A socket contact is pushed into a polycarbonate plug housing from behind and must then stay put. The housing can't be moulded with the narrow neck that this takes, so we want the neck as a separate piece, fixed in for good.

With x = 0 at the back of the housing's collar and x toward the cable, the housing offers a shoulder at x = −5, open to 6.9, then a seat of 7.5 up to x = −3, then a bore of 8.0.

The contact is a 5.2 tube. Its two spring catches, side by side on top, must fold on the way in, then open to 3.2 from the axis with their ends at x = −5.2. At x = −1.3 its side walls widen until their upper edges are 3.3 from the axis, and these must stop it from going too far forward.

Mating pushes the contact backward with up to 40 N. The place is dry, at up to 105 °C. Make 60,000 a year.

Polycarbonate, the housing's own resin, lets the ring be welded in by ultrasound; it is injection moulded.

The front 1 mm is a pilot of 7.3 to 7.4 that centres the ring in the 7.5 seat. Next comes a 1 mm band, moulded at 7.9, which melts into the seat; it is drawn at 7.7, as welded. The weld covers π × 7.7 × 1 = 24 mm², so 40 N shears it at 1.7 MPa on average. Both catches push on one side, 2.8 off the axis, which adds 40 × 2.8 / (π × 3.85² × 1) = 2.4 MPa there. That makes 4.1 MPa at most, still little for polycarbonate. Behind it the ring is 7.9, free in the 8.0 bore.

The neck is 5.4, which gives the tube 0.1 a side, and 3 long. The catches open to 3.2 from the axis, so they bear on 0.5 of the front face.

At the rear a 45° funnel opens to 7.4. It folds the catches as they enter, and the contact's wider walls then stop in it.

CAD program (CadQuery, mm):

```python
"""Lock ring. The neck and funnel behind the socket contact's catches, which the housing can't be moulded with"""

import cadquery as cq

EDGE = 0.3
NECK_BACK = -2
NECK_PLAY = 0.2
FEMALE_NECK = -5
LOCK_RING_D, LOCK_SEAT_D, LOCK_RING_L, PILOT_L, WELD_L = 7.9, 7.5, 4, 1, 1  # an ultrasonic shear joint
WELD_D = (LOCK_RING_D + LOCK_SEAT_D) / 2  # ring and seat are drawn as they have melted together
SOCKET_D = 5.2


def turned(*outline):
    """A solid of revolution about X, from (x, diameter) corners."""
    return (
        cq.Workplane("XY")
        .polyline([(x, d / 2) for x, d in outline])
        .close()
        .revolve(360, (0, 0, 0), (1, 0, 0))
    )


LOCK_RING_END, LOCK_NECK_D = FEMALE_NECK + LOCK_RING_L, SOCKET_D + NECK_PLAY
LOCK_RING_BORE = [(FEMALE_NECK, LOCK_NECK_D), (NECK_BACK, LOCK_NECK_D), (LOCK_RING_END, LOCK_NECK_D + 2 * (LOCK_RING_END - NECK_BACK))]
weld_d = WELD_D

weld = FEMALE_NECK + PILOT_L

result = turned(*LOCK_RING_BORE, (LOCK_RING_END, LOCK_RING_D), (weld + WELD_L + EDGE, LOCK_RING_D), (weld + WELD_L, weld_d), (weld, weld_d),
                (weld, LOCK_SEAT_D - NECK_PLAY / 2), (FEMALE_NECK, LOCK_SEAT_D - NECK_PLAY))
```
